The centrifuge recognises a rotor by six magnets that sweep past a sensor. This ring carries them under the rotor's hub.

Zero is the hub face on which the ring lies; angles run from the hub's driver slot. The hub has a spigot 34 mm across and 1 mm high, and a flange 46.5 mm across. The magnets are blocks, 4 mm radially, 2 mm wide and 5 mm high, centred 19 mm from the axis at 15, 45, 75, 195, 255 and 345°. Three round-head pins, 2 × 8 mm, with heads 3.5 mm across and 1.2 mm high, hold the ring at 0, 120 and 240° on a 39.5 mm circle. They must enter the hub by 4 mm. A metal band with a 44.2 mm bore, 4.5 mm high, will be pressed round the ring.

At 12,000 rpm each magnet pulls 9 N outward. Plan for 1,000 a year.

The loads are small and the shape is full of slots, so the ring is moulded in PA6.

The magnet slots open upward and to the bore, 2.3 mm wide and 5.15 mm deep. The hub closes them from above, and speed presses each magnet against 1.05 mm of outer wall, which the band backs. The ring is 44.4 mm outside for the band's 0.2 mm press, with a 0.8 mm lip at the top, as wide as the hub's flange, that stops the band.

The ring is 6 mm high. Three notches, 2 mm deep, sink the pins' heads and leave 4 mm under them, so 8 mm pins enter the hub by 4 mm.

Fifteen square pockets between slots and pins core the solid parts down to 1.3 mm walls inside and outside, so the ring cools evenly and stays round. The bore has draft and is moulded 34.1 mm wide at the spigot. The band's press closes it by about 0.2 mm, to 33.9 mm, so the banded ring goes onto the 34 mm spigot with a light press of about 0.1 mm.

The model, in build123d:

```python
"""Code ring. Origin: middle of the face that lies on the hub."""

from math import radians, tan
from build123d import *

EDGE = 0.3
DRAFT = 1
ROOT_R = 0.5
FLANGE_D = 46.5
RING_D, RING_BORE, RING_H, RING_LIP = 44.4, 34, 6, 0.8
PINS, PIN_CIRCLE, PIN_CLEAR, NOTCH_W, NOTCH_DEPTH = 3, 39.5, 2.5, 5.5, 2
CODE = (15, 45, 75, 195, 255, 345)  # magnets, in degrees from the hub's driver slot
MAGNET_L, MAGNET_W, MAGNET_H, MAGNET_PLAY = 4, 2, 5, 0.15  # height and play
CORE_STEP, CORE_W, CORE_DEPTH = 15, 2.6, 4.6  # pockets that keep the ring's walls even
SLOPE = tan(radians(DRAFT))


def section(*corners):
    """A half section in the XZ plane through corners (r, z) or (r, z, fillet)."""
    with BuildSketch(Plane.XZ) as sketch:
        Polygon(*[corner[:2] for corner in corners], align=None)
        for r, z, *radius in corners:
            if radius:
                fillet(sketch.vertices().sort_by_distance((r, z, 0))[0], *radius)
    return sketch.sketch


def pin_places():
    return PolarLocations(PIN_CIRCLE / 2, PINS)


with BuildPart() as ring:
    revolve(section((RING_BORE / 2 + RING_H * SLOPE / 2, 0), (FLANGE_D / 2, 0), (FLANGE_D / 2, -RING_LIP), (RING_D / 2, -RING_LIP),
                    (RING_D / 2, -RING_H, EDGE), (RING_BORE / 2, -RING_H)))
    with BuildSketch(Plane.XY.offset(-RING_H)):
        with pin_places():
            Rectangle(2 * NOTCH_W, NOTCH_W)
    extrude(amount=NOTCH_DEPTH, mode=Mode.SUBTRACT)
    with pin_places():
        Hole(PIN_CLEAR / 2)
    with BuildSketch():  # magnet slots, open to the bore
        with Locations([Rot(0, 0, angle) * Pos(RING_BORE / 2, 0) for angle in CODE]):
            Rectangle(2 * (MAGNET_L + MAGNET_PLAY), MAGNET_W + 2 * MAGNET_PLAY)
    extrude(amount=-MAGNET_H - MAGNET_PLAY, taper=DRAFT / 2, mode=Mode.SUBTRACT)
    free = [angle for angle in range(0, 360, CORE_STEP) if angle not in CODE and angle % (360 / PINS)]
    with BuildSketch():
        with Locations([Rot(0, 0, angle) * Pos((RING_BORE + RING_D) / 4, 0) for angle in free]):
            RectangleRounded(CORE_W, CORE_W, ROOT_R)
    extrude(amount=-CORE_DEPTH, taper=DRAFT / 2, mode=Mode.SUBTRACT)

result = ring.part
```
